- Place: between the end face of a turning ABS roller hub and the end of a polyethylene bush, in a pool robot. The bush is keyed against turning, but can slide outward, away from the roller.
- Gap between the two faces: 2.5 mm. The roller may keep up to 0.5 mm of end play.
- A wheel's hub, 16.7 mm across here, passes through the middle.
- The bush's end face is a ring from 17.0 to 19.7 mm in diameter.
- Round the bush, the ABS side frame ends in a ring from 20.7 to 26.8 mm in diameter, 0.5 mm further from the roller than the bush's end face.
- The roller hub has six 7 mm flood holes on a 39 mm circle, which must stay open.
- End load: up to 50 N when the robot is pushed sideways on dry ground. 45 rpm.
- Runs in pool water with sand, without grease.

Without a separate wearing face, the roller's ABS hub would rub on the bush. Acetal slides well on polyethylene with only water between them, and a washer is a cheap piece to wear out.

It is 2.1 mm thick, which leaves 0.4 mm to the bush. The bore is 17.2 mm at its wide end, so the wheel's hub centres it loosely.

On the bush it bears on about 74 mm², so 50 N gives 0.7 MPa. If the push slides the loose bush outward, a flat washer lands on the side frame 0.5 mm further on. The end play is then 0.9 mm, which misses the limit by 0.4 mm. So the washer has a rim on the bush's side, 0.5 mm high and from 22 mm in diameter to its outside: it clears the bush and meets the frame after 3.0 - 2.6 = 0.4 mm. There it bears on about 184 mm², so 50 N gives 0.3 MPa, but sand wears the frame's ABS sooner than the polyethylene. The outside is 28 mm: wider than the bush, to spread the load on the hub, yet 2 mm short of the flood holes. It is a plain injection moulding with 1° of draft.

The part in build123d (millimetres):

```python
"""Thrust washer. Z runs along the axle, outward from the robot's middle: the roller hub ends at 161, and the bush begins at 163.5."""

from math import radians, tan
from build123d import *

DRAFT = 0.6
WHEEL_X = 161
WHEEL_HUB_D = 17
BUSH_X = 163.5
BUSH_D = 21
RIM_H = 0.5  # the side frame ends this much further out than the bush
FOOT = (Align.CENTER, Align.CENTER, Align.MIN)
HERE = ((0, 0),)
CUT = Mode.SUBTRACT


def lean(height, draft=DRAFT):
    return abs(height) * tan(radians(draft))


def peg(d, z0, z1, at=HERE, draft=DRAFT, on=Plane.XY, mode=Mode.ADD):
    """Round bosses or holes, d across at z0, that narrow towards z1."""
    radii = (d / 2, d / 2 - lean(z1 - z0, draft))[:: 1 if z1 > z0 else -1]
    with Locations(*[on.location * Pos(x, y, min(z0, z1)) for x, y in at]):
        if draft:
            Cone(*radii, abs(z1 - z0), align=FOOT, mode=mode)
        else:
            Cylinder(d / 2, abs(z1 - z0), align=FOOT, mode=mode)


with BuildPart() as washer:
    peg(BUSH_D + 7, WHEEL_X + 0.1, BUSH_X - 0.3 + RIM_H, draft=1)
    peg(BUSH_D + 1, BUSH_X - 0.3 + RIM_H, BUSH_X - 0.3, draft=1, mode=CUT)  # leaves a rim, which meets the side frame if the bush slides
    peg(WHEEL_HUB_D + 0.2, WHEEL_X + 0.1, BUSH_X - 0.3, draft=1, mode=CUT)

result = washer.part
```
